The upper arm of a wearable lifting frame telescopes: a flat tongue slides in an open groove. Something has to close the groove on the wearer's side, so that the tongue can't tip out.

- The grooved member is 46 mm wide and the groove 28 mm, both centred on the arm's line.
- Four M4 screws come through from the padded arm support, at 18 mm along and 18.5 mm across from the closing piece's centre. They clamp it between support and member.
- At full extension the tongue's last 62 mm lie in the groove, from 31 mm on one side of that centre to 31 mm on the other.
- The limb hangs beside the arm and twists the tongue with up to 10 Nm.
- The tongue is moved by hand, now and then. Ten pieces a year.

A twist of 10 Nm on a tongue 28 mm wide presses one of its edges outward with about 360 N. Even if that force acted in the middle between the screw rows, 37 mm apart, a plate 62 mm long and 3 mm thick would see only 36 MPa. So 3 mm of 6061 is ample, and it keeps the arm support close to the member.

The length of 62 mm covers all of the tongue that is still engaged at full extension, where the hold is shortest. The width of 46 mm matches the member, so no edge stands out to catch a sleeve, and the corners are rounded to 7 mm.

Four 4.5 mm holes pass the support's own screws, and no extra fasteners are needed. The outline is laser-cut and the holes are drilled.

CAD program (build123d, mm):

```python
"""Keeper plate. Closes the channel over the slider's tongue."""

from build123d import *

M4_CLEAR = 4.5
CHANNEL_HALF = 23
CHANNEL_NOSE = 7
KEEPER, CUFF_SCREW = (62, 2 * CHANNEL_HALF, 3), (18, 18.5)
CUFF_SPOTS = [(x * CUFF_SCREW[0], y * CUFF_SCREW[1]) for x in (-1, 1) for y in (-1, 1)]

with BuildPart() as plate:
    with BuildSketch():
        RectangleRounded(*KEEPER[:2], CHANNEL_NOSE)
    extrude(amount=KEEPER[2])
    with Locations(*CUFF_SPOTS):
        Hole(M4_CLEAR / 2)

result = plate.part
```
